A robot's encoders keep counting from two lithium cells while the power is off. The cells and their small circuit board should come out of the base together when one cover is removed.

Measured from the centre of the base's opening, which is 80 × 110 with corners of radius 12:

- six M6 threads in the casting, at ±51 across and −66, 0 and 66 up;
- four threaded posts for the board, at ±28 across and 2 and 42 up; the board is 66 wide and 50 high, centred on them;
- two posts for the cell holder, at ±33 across and 28 down; the holder is 74 wide and 36 high, centred on them;
- all posts are 4.2 mm in diameter and clinched in;
- flat seat 123 × 156, with a gasket squeezed to 0.8 mm.

Outside there is coolant spray, IP65. One per robot, so 300 a year.

Making the cover itself the carrier saves a bracket, and the electronics come out with it on their leads. It is a flat 3 mm plate of mild steel, laser-cut and painted.

The outside is 122 × 152 with corners of radius 10, which covers the opening by 21 mm all round and presses the whole gasket. Six 6.6 mm holes take the M6 screws.

The six post holes lie well inside the 80 × 110 opening. The board reaches 33 mm across and 47 up, and the holder 37 across and 46 down, so the posts, board and holder pass through it when the plate is taken off, with 3 mm to spare at each side of the holder. These holes are reamed to 4.2 after the laser, because clinching needs a truer hole than the M6 clearance holes do. They pass right through the plate, so the screws in the posts get thread sealant.

The part in FreeCAD (millimetres):

```python
"""Battery plate."""

import FreeCAD as App
import Part
from FreeCAD import Vector

PLATE = 3
CLEARANCE = {3: 3.4, 4: 4.5, 5: 5.5, 6: 6.6, 8: 9, 10: 11, 12: 13.5, 16: 18}


def grid_of(xs, ys):
    return [(x, y) for x in xs for y in ys]


def centred(width, height, thickness, radius):
    box = Part.makeBox(width, height, thickness, Vector(-width / 2, -height / 2, 0))
    uprights = [e for e in box.Edges if e.BoundBox.ZLength > thickness / 2]
    return box.makeFillet(radius, uprights)


ACCESS_PLATE = (122, 152, 10)
ACCESS_SPOTS = grid_of((-51, 51), (-66, 0, 66))
BOARD_AT = (0, 22)
BOARD_POSTS = grid_of((-28, 28), (-20, 20))
POST_HOLE = 4.2
HOLDER_AT = (0, -28)
HOLDER_SPOTS = [(-33, 0), (33, 0)]


def rods(spots, diameter, start, end):
    return [Part.makeCylinder(diameter / 2, end - start, Vector(x, y, start)) for x, y in spots]


def drill(shape, spots, diameter, start, end):
    return shape.cut(rods(spots, diameter, start, end))


def shifted(spots, x, y):
    return [(u + x, v + y) for u, v in spots]


POST_SPOTS = shifted(BOARD_POSTS, *BOARD_AT) + shifted(HOLDER_SPOTS, *HOLDER_AT)


def blank(outline, spots, size, thickness=PLATE):
    width, height, radius = outline
    return drill(centred(width, height, thickness, radius), spots, CLEARANCE[size], 0, thickness)


plate = blank(ACCESS_PLATE, ACCESS_SPOTS, 6)
plate = drill(plate, POST_SPOTS, POST_HOLE, 0, PLATE)

result = plate
Part.show(result)
```
